Two of these in each robot wrist, 2,000 a year, hold the bearings of a small gear shaft, and one of the two is also the pivot on which the wrist bends. Distances run outward from the crossing of the gear axes: two bearings 28 mm outside and 7 mm wide start at 26 and 71 mm with inner rings held 38 mm apart, the wrist's wall has a 45 mm bore from 58 mm to its outer face at 73 mm with ten M5 threads on a 60 mm circle, and a gear 94 mm across turns from 84 mm outward in a 100 mm pocket. The pivot carries a bearing of 45 mm bore from 35 to 47 mm, loaded with 7 kN at peak, and a lip seal runs on it from 47 to 55 mm to keep the grease in. At the mouth of the pivot's bore a recess 49 mm across and 1.2 mm deep holds an O-ring of 45 × 1.5 mm, which the piece must press in and cover.

One piece serves both places, so I design for the pivot. It is a sleeve 44.98 mm outside that reaches from 26 mm to a flange on the wall's outer face. It is 0.02 mm loose in the wall's bore and held by its flange, so the load acts 32 mm from where it is held: 7 kN × 32 mm over 7,600 mm³ gives 29 MPa in the sleeve at the flange. C45 bears this without hardening, but the seal's lip would wear a groove in it. So the piece is turned, the seal's track from 47 to 55 mm is induction-hardened to at least 45 HRC, and the seats and the track are ground, the track by plunging, so that no spiral carries grease out.

Both bearing seats are 28.02 mm, so the outer rings slide in. The shoulders between them stand 37.96 mm apart, 0.04 mm less than the inner rings, so clamping the shaft does not load the balls. Between them the bore is 25 mm.

The flange is 72 mm across and 5 mm thick, with ten 5.5 mm holes. A gear turns just outside it, so the screw seats are sunk by 1 mm. A 5 mm M5 head then ends at 82 mm, 2 mm short of the gear.

CAD program (CadQuery, mm):

```python
"""Pinion housing."""

import cadquery as cq

LEAD = 0.5
PLAY = 0.04
SLIDE = 0.02  # clearance of a bearing's free ring, and of a gear that is slid on

GEAR_BOX_FLOOR = 73
HOUSING_SCREWS = 10  # hold 9 kN by friction, greased; the peak load on the trunnion is 7 kN
HOUSING_SCREW_CIRCLE = 60
MITRE_BEARINGS = (26, 71)
MITRE_HUB = 78
MITRE_SEAT = (28 + SLIDE) / 2  # 6902
TRUNNION = (45 - SLIDE) / 2  # 6909
MITRE_SHOULDER = MITRE_BEARINGS[1] - PLAY  # the outer rings keep this end float, so that clamping the inner ones loads no ball
MITRE_BORE = [(MITRE_SEAT, MITRE_SHOULDER), (12.5, MITRE_SHOULDER), (12.5, 33), (MITRE_SEAT, 33)]
PINION_HOUSING = [(MITRE_SEAT, 26), (TRUNNION, 26), (TRUNNION, GEAR_BOX_FLOOR), (36, GEAR_BOX_FLOOR), (36, MITRE_HUB),
                  (MITRE_SEAT, MITRE_HUB), *MITRE_BORE]
HOUSING_SCREW_SEAT = MITRE_HUB - 1

part = cq.Workplane("XZ").polyline(PINION_HOUSING).close().revolve(360, (0, 0, 0), (0, 1, 0))

# leads of the trunnion, the flange and the bearing seats
part = part.faces("<Z").edges(cq.selectors.RadiusNthSelector(-1)).chamfer(1)
part = part.faces(">Z").edges(cq.selectors.RadiusNthSelector(-1)).chamfer(LEAD)
part = part.faces("<Z").edges(cq.selectors.RadiusNthSelector(0)).chamfer(0.3)
part = part.faces(">Z").edges(cq.selectors.RadiusNthSelector(0)).chamfer(0.3)

# screw holes and their seats
result = (
    part.faces(">Z")
    .workplane(origin=(0, 0, MITRE_HUB))
    .polarArray(HOUSING_SCREW_CIRCLE / 2, 18, 360, HOUSING_SCREWS)
    .cboreHole(5.5, 9.5, MITRE_HUB - HOUSING_SCREW_SEAT)
)
```
